A spring-loaded pull pin locks a bench's seat post, and this part guides it. It also presses on the inner slide to take up play, worked by the pin's own knob. Distances run outward from the post's face. A welded boss is tapped M20 × 1.5 from −2 to 16 mm, and the slide's face is at −5. The pin has an 11.9 mm nose, a 13.8 mm guide from −4 to 13, and a 9.7 mm stem out to the knob's face at 58. A spring of 13.4 mm outside diameter sits on the guide's shoulder and is 22 mm long when fitted. A 4 × 20 mm cross pin goes through the stem at 41. The pin pulls out 10 mm and must stop there. Its nose carries up to 4.8 kN sideways. 2,000 a year.

The knob has to do two things, pull the pin and turn this part, so the cross pin is the link. It rides in a 5 mm slot through both sides. The slot is 14 mm long, which is the 10 mm travel plus the pin's 4 mm, so its ends stop the pin both ways. Its sides let the knob turn the gland. A quarter turn moves it 0.375 mm, enough to free or clamp the slide.

The body is M20 × 1.5 as far as 23.5 mm, then a 22 mm hexagon from 26 to 57, just short of the knob. A plain 17.8 mm nose reaches the slide's face, so the pin is held right beside its load. The 14 mm bore ends at 35 mm, where its shoulder seats the spring; a 10 mm hole guides the stem.

Hexagon bar in free-cutting 11SMnPb30 is turned, threaded and drilled, the slot is milled, and the part is zinc plated.

The model, in OpenSCAD:

```openscad
// Gland. Guides the pin, and is screwed against the slide to clamp it. The cross pin turns it by the slot, whose ends stop the pin.

$fn = 96;

POST_TUBE = [50, 50, 2, 4];
SLIDE_TUBE = [40, 40, 2.5, 4];
PIN_TRAVEL = 10;
GLAND_THREAD = 20;
GLAND_AF = 22;
GLAND_NECK = 26;
GLAND_END = 57;
GLAND_CORE = 17.8;
GLAND_BORE = 14;
RELIEF = 2.5;
GUIDE_END = 13;
STEM_D = 10;
CROSS_PIN = [4, 20];
CROSS_PIN_AT = 41;
SLOT_W = 5;
SPRING_L = 22;
SLIDE_FACE = (SLIDE_TUBE[0] - POST_TUBE[0]) / 2;
SPRING_SEAT = GUIDE_END + SPRING_L;
SLOT_AT = CROSS_PIN_AT + PIN_TRAVEL / 2;
SLOT_L = PIN_TRAVEL + CROSS_PIN[0];

core = GLAND_CORE / 2;
crest = GLAND_THREAD / 2;
start = -POST_TUBE[2];
end = GLAND_NECK - RELIEF;

eps = 0.01;

module head() {
    translate([0, 0, GLAND_NECK])
        cylinder(d = GLAND_AF / cos(30), h = GLAND_END - GLAND_NECK, $fn = 6);
}

module thread() {
    rotate_extrude()
        polygon([
            [0, SLIDE_FACE], [core, SLIDE_FACE], [core, start], [crest, start + 1],
            [crest, end], [core, end], [core, GLAND_NECK + eps], [0, GLAND_NECK + eps],
        ]);
}

module gland() {
    difference() {
        union() {
            thread();
            head();
        }
        translate([0, 0, SLIDE_FACE - eps])
            cylinder(d = STEM_D, h = GLAND_END - SLIDE_FACE + 2 * eps);
        translate([0, 0, SLIDE_FACE - eps])
            cylinder(d = GLAND_BORE, h = SPRING_SEAT - SLIDE_FACE + eps);
    }
}

module slot() {
    translate([0, 0, SLOT_AT])
        rotate([90, 0, 0])
            linear_extrude(2 * GLAND_AF, center = true)
                hull()
                    for (side = [-1, 1])
                        translate([0, side * (SLOT_L - SLOT_W) / 2])
                            circle(d = SLOT_W);
}

difference() {
    gland();
    slot();
}
```
